- One of two upright end plates that close a vehicle's water tank, ten a year.
- Datum: the upper face of the tank's floor, at the middle of the end.
- The side walls' inner faces stand 410 to each side; the lid's underside is 820 up.
- Inside, two upright ribs, 15 thick, meet the plate 135 either side of the middle. They run from the floor to 685 up.
- Floor, walls, lid and ribs are polypropylene, and every joint must be watertight.
- Outside, the plate is flush with the edges of floor, walls and lid. A steel chock stands against it there, 380 long about the middle and up to 55 above the datum.
- Load: a full tank, plus 0.02 bar if a filling hose is left running.
- Untreated water, 0 to 40 °C, on a vehicle that sways.

Since floor, walls, lid and ribs are polypropylene, the plate is too: it can then be hot-gas welded to them all round, and water does not corrode it. It is cut as an 820 × 820 square that fits between walls, floor and lid, with no holes to seal. Square edges would leave the welding rod no groove on the flush outside, and the lid, which closes the tank, can be welded only from there. All four edges are therefore bevelled at 45° from the outer face, down to a land of 1 mm at the inner one, which leaves the outer face 792 × 792; behind the chock the weld is dressed flush.

Thickness follows from the widest free strip, between rib and wall: 410 − 135 − 7.5 = 267.5 mm. At the floor the pressure is 0.0080 MPa from the water and 0.002 from overfilling. Taken as a simply supported strip, 0.0100 × 267.5² / 8 = 89 N mm per mm of height. With 15 mm of plate that is 89 / 37.5 = 2.4 MPa, a low stress for a plastic that is loaded for months. The same 15 mm as the ribs also gives both sides of the weld equal heat.

The model, in CadQuery:

```python
"""Tank end, drawn lying flat: x runs across the plate from its middle, and y up it from the underside of the tank's floor, 15 below the brief's datum."""

import cadquery as cq

TANK = (1800, 850, 850)
TANK_T = 15
TANK_LAND = 1  # what the bevel leaves of an edge, at the inner face


def make_tank_end():
    """Bevelled all round for the welding rod; z points out of the tank, at either end."""
    return (
        cq.Workplane("XY", origin=(0, TANK_T, 0))
        .box(TANK[1] - 2 * TANK_T, TANK[2] - 2 * TANK_T, TANK_T, centered=(True, False, False))
        .faces(">Z")
        .edges()
        .chamfer(TANK_T - TANK_LAND)
    )


result = make_tank_end()
```
